- Closes the drive at one end of a travelling gantry: belt, pulleys and servo, out of reach of hands, sparks and dust.
- Datum: middle of the inner face of the casting that carries the drive, at rail height. x runs along the rail away from the cutting side, z up, "out" away from the table.
- The casting's rim lies 147 mm out. Its corners (x, z): (-210, 32), (-210, -73), (-165, -151), (165, -151), (210, -73), (210, 222), (-20, 222).
- The servo fills x 31 to 111, z -113 to -33, and ends 270 mm out.
- Four posts, tapped M6, end 335 mm out at x ±140, z 13 and -49.
- An emergency stop button for a 22 mm hole faces +x, 240 mm out at z -18; 48 mm is needed behind it.
- Comes off with tools for service. 40 a year.

I need a box that meets a seven-cornered rim, clears a servo and can be taken off from outside. At 40 a year that is folded sheet: 2 mm DC01, laser-cut, brushed, folded, welded along the seams and powder-coated, with no press tool.

Nine flat facets do it. The front face lies on the posts, with its outside 337 mm out, which leaves 65 mm beyond the servo. From it a roof rises at 45 degrees to the casting's top, so dross and tools don't stay on it. A triangular facet follows the rim's cut-off corner on the cutting side. Below, the front tucks in by 25 mm to the sole. Each other facet hangs on one bend; the remaining edges are narrow seams.

The cover stops 1.5 mm short of the rim, so the posts locate it and it can't rattle on the casting. Four 6.6 mm holes take the screws, and the +x wall has the 22.5 mm hole for the button.

Folded sheet alone would keep out hands, but not dust or fine sparks: a slit 1.5 mm wide would run round the whole rim, 1.4 m long, and the seams would stand open by about 0.8 mm. So the seams are welded shut ahead of the powder coat, along with the small openings where the bends end at a corner. A self-adhesive silicone sponge strip, 10 x 3 mm, goes on the casting's rim, along its outer edge, where the cover squeezes it to between 1.5 and 1.7 mm.

The roof's edge is cut square to its slope, so its inner corner comes nearest to the casting. With its outside carried right to the cover's edge, that corner would stand only 0.3 mm off and cut into the strip. The roof therefore ends 2 mm sooner, which puts the corner 1.7 mm off.

The part in FreeCAD (millimetres):

```python
"""Drive cover near."""

import math
import FreeCAD as App
import Part
from FreeCAD import Vector

X, Y = Vector(1, 0, 0), Vector(0, 1, 0)
SIDES = (-1, 1)  # near, far

CLEAR = {3: 3.4, 4: 4.5, 5: 5.5, 6: 6.6, 8: 9, 10: 11, 12: 13.5, 16: 17.5, 24: 26}
BUTTON_HOLE = 22.5
EDGE_BREAK = 0.3  # brushed onto cut edges that a hand meets
BLOCK_X = [s * 280 / 2 for s in SIDES]
SUPPORT_L, SUPPORT_D, SUPPORT_TOP, SUPPORT_BROW, SUPPORT_CHIN, SUPPORT_SOLE, SUPPORT_CHAMFER = 420, 147, 222, 32, -73, -151, 45
SLOPE_RUN = SUPPORT_TOP - SUPPORT_BROW  # the casting's cut-off corner and the cover's roof both slope at 45 degrees
COVER_D = SUPPORT_D + SLOPE_RUN
COVER_T = 2
COVER_TUCK = 25
COVER_SEAM = 1.5  # filled by a sponge strip on the casting's rim
STANDOFF_Z = (13, -49)
GANTRY_STOP = Vector(SUPPORT_L / 2, 240, -18)  # the stop button, in the +x wall


def drill(at, way, d, depth):
    """A cutter that goes down from a face that looks along way."""
    return Part.makeCylinder(d / 2, depth, at, -way)


def folded_box(t, *facets, seam=0.3):
    """Sheet folded round a convex shape at an inside radius of t, from the corners of its outside faces.
    Each facet hangs by a bend on the first one that shares an edge with it; other shared edges are seams, left open here for the weld."""
    facets = [[Vector(*c) for c in f] for f in facets]
    middle = sum((c for f in facets for c in f), Vector()) / sum(map(len, facets))
    normal = lambda f: (f[1] - f[0]).cross(f[2] - f[1]).normalize()
    facets = [f if normal(f).dot(f[0] - middle) > 0 else f[::-1] for f in facets]
    edges = [list(zip(f, f[1:] + f[:1])) for f in facets]
    beside = [[next((j for j, other in enumerate(edges) if (b, a) in other), None) for a, b in own] for own in edges]
    parent = [min(j for j in near if j is not None) if i else None for i, near in enumerate(beside)]
    angle = lambda i, j: normal(facets[i]).getAngle(normal(facets[j]))
    flats = []
    for i, f in enumerate(facets):
        inset = []
        for j in beside[i]:
            if j is None:
                inset.append(t / math.tan(normal(f).getAngle(Y)))  # at the rim a sloping facet ends sooner, to keep its inner corner out of the sponge strip
            elif j == parent[i] or i == parent[j]:
                inset.append(2 * t * math.tan(angle(i, j) / 2))
            else:
                inset.append(t * math.tan(angle(i, j) / 2) + seam)
        ways = [(b - a).normalize() for a, b in edges[i]]
        flats.append([c + (ways[k] * inset[k - 1] - ways[k - 1] * inset[k]) / ways[k - 1].cross(ways[k]).Length for k, c in enumerate(f)])
    pieces = []
    for i, flat in enumerate(flats):
        n, j = normal(facets[i]), parent[i]
        if i:
            k, m = beside[i].index(j), beside[j].index(i)
            a, b = flat[k], flat[(k + 1) % len(flat)]
            way = (b - a).normalize()
            start = a + way * max(0, (flats[j][(m + 1) % len(flats[j])] - a).dot(way))
            end = b + way * min(0, (flats[j][m] - b).dot(way))
            section = Part.Face(Part.makePolygon([start, end, end - n * t, start - n * t, start]))
            pieces.append(section.revolve(a - n * (2 * t), way, math.degrees(angle(i, j))))
        pieces.append(Part.Face(Part.makePolygon(flat + flat[:1])).extrude(n * -t))
    return pieces[0].multiFuse(pieces[1:]).removeSplitter()


def break_edges(part, size):
    """Chamfers the long square edges that cutting leaves on sheet."""
    faces = [(face, face.Edges) for face in part.Faces]

    def square(edge):
        middle = edge.CenterOfMass
        normals = [face.normalAt(*face.Surface.parameter(middle)) for face, edges in faces if any(edge.isSame(e) for e in edges)]
        return abs(normals[0].dot(normals[1])) < 0.1

    long = [edge for edge in part.Edges if isinstance(edge.Curve, Part.Line) and edge.Length > 25]
    return part.makeChamfer(size, [edge for edge in long if square(edge)])


def make_drive_cover_far():
    half, rim, sole = SUPPORT_L / 2, SUPPORT_D + COVER_SEAM, SUPPORT_L / 2 - SUPPORT_CHAMFER
    rise = COVER_D - rim
    brow, chin = ([(s * half, COVER_D, z) for s in SIDES] for z in (SUPPORT_BROW, SUPPORT_CHIN))
    tuck = [(s * sole, COVER_D - COVER_TUCK, SUPPORT_SOLE) for s in SIDES]
    peak = [(x, rim, SUPPORT_BROW + rise) for x in (rise - half, half)]
    inner = lambda corner: (corner[0], rim, corner[2])
    part = folded_box(
        COVER_T,
        [*brow, *chin[::-1]],
        [*brow, *peak[::-1]],
        [brow[0], chin[0], inner(chin[0]), inner(brow[0])],
        [brow[1], chin[1], inner(chin[1]), peak[1]],
        [*chin, *tuck[::-1]],
        [*tuck, inner(tuck[1]), inner(tuck[0])],
        [brow[0], inner(brow[0]), peak[0]],
        *([c, t, inner(t), inner(c)] for c, t in zip(chin, tuck)),
    )
    holes = [drill(Vector(x, COVER_D, z), Y, CLEAR[6], COVER_T) for x in BLOCK_X for z in STANDOFF_Z]
    holes.append(drill(GANTRY_STOP, X, BUTTON_HOLE, COVER_T))  # 22 hole
    return break_edges(part.cut(holes), EDGE_BREAK)


result = make_drive_cover_far().mirror(Vector(0, 0, 0), Y)
Part.show(result)
```
